In a drone's camera gimbal, this crosspiece links the roll motor to the two side arms that hold the camera. Datum: where the gimbal's axes cross; x sideways, y to the rear, z up, in mm.
- Roll motor: flat face at y 60, 40 diameter, spigot 12 × 3.5, four M2.5 threads on a 20 circle at 45°.
- Side arms: they bear at x ±50.5, each with two M3 screws along x at y 56.5, z ±7, in 3.4 holes. Each arm also has a shoulder, from x 49 to 50.5, that bears on the crosspiece's front face.
- Camera: sweeps a radius of 49 about the x axis as it tilts.
- Three leads, 1.4 thick, come through the motor's hollow shaft and go on to the arm at +x.
- Load: about 0.4 kg, at 11 g in a landing.
- 100 a year.

The camera sweeps to 49 mm and the motor's face is at 60 mm, so the bar has 11 mm to live in. I make it 7 mm thick, which leaves 4 mm to the camera. It is 101 mm long and 24 mm high, milled from 6061-T6 flat bar. The landing load is only 0.4 × 108 = 43 N, so stiffness and screw room decide the section, not strength.

Each end has two M3 threads, 8 mm deep, in the middle of the thickness with 2 mm of metal on either side. They are tapped in a jig, so that they meet the arms' holes. The screws have 0.2 mm of play all round in those holes, so they only clamp: the bar's ends, milled square, and its front face, where the arms' shoulders bear, set the arms' alignment. Only the height is left to the play, so the second arm is tightened with the camera in place.

A 12 mm hole takes the motor's spigot and lets the leads through. From there a groove 6.35 mm wide and 3.5 mm deep leads them along the front face and out at the +x end, passing between the two threads. The motor's screw heads are sunk 2.3 mm, which keeps them out of the camera's way.

The model, in CadQuery:

```python
"""Yoke bar."""

import math
import cadquery as cq

PITCH = {2.5: 0.45, 3: 0.5, 4: 0.7, 8: 1.25}   # ISO metric coarse threads
TAP_DRILL = {2.5: 2.05, 3: 2.5, 4: 3.3, 8: 6.8}
CLEAR = {2.5: 2.9, 3: 3.4, 4: 4.5}             # their clearance holes


def polar(radius, angles, centre=0):
    return [(centre + radius * math.cos(math.radians(a)), radius * math.sin(math.radians(a))) for a in angles]


DIAGONAL = (45, 135, 225, 315)
BIG_MOTOR = (40, 17, 10, 9)
BIG_PILOT = (12, 3.5)
BAR_Y, BAR_T, BAR_H = 53, 7, 24
YOKE_X = 49
YOKE_BOLTS = [(BAR_Y + BAR_T / 2, z) for z in (7, -7)]
YOKE_REBATE = 1.5              # each arm sits against the bar with a shoulder
GROOVE_W = 6.35
GROOVE_DEPTH = 3.5


def tap_drill_depth(size, depth):
    return depth + 2 * PITCH[size]


def tap(body, plane, places, size, depth):
    """Blind threads, with the tapping drill's hole beyond them."""
    return (
        body.copyWorkplane(cq.Workplane(plane))
        .pushPoints(places)
        .hole(size, depth)
        .pushPoints(places)
        .hole(TAP_DRILL[size], tap_drill_depth(size, depth))
    )


BIG_SCREWS = polar(BIG_MOTOR[2], DIAGONAL)
HEAD_SEAT = 4.7
SMALL_HEAD_D = 5.2
YOKE_THREAD = 8
BAR_END = YOKE_X + YOKE_REBATE

bar = (
    cq.Workplane("XZ", origin=(0, BAR_Y, 0))
    .rect(2 * BAR_END, BAR_H)
    .extrude(-BAR_T)
    .pushPoints([(BAR_END / 2 + 3, 0)])
    .slot2D(BAR_END + 6 + GROOVE_W, GROOVE_W)
    .cutBlind(-GROOVE_DEPTH)
    .pushPoints([(0, 0)])
    .hole(BIG_PILOT[0])
    .pushPoints(BIG_SCREWS)
    .cboreHole(CLEAR[2.5], SMALL_HEAD_D, BAR_T - HEAD_SEAT)
)
for side in (1, -1):
    end = cq.Plane(origin=(side * BAR_END, 0, 0), xDir=(0, 1, 0), normal=(side, 0, 0))
    bar = tap(bar, end, YOKE_BOLTS, 3, YOKE_THREAD)

result = bar
```
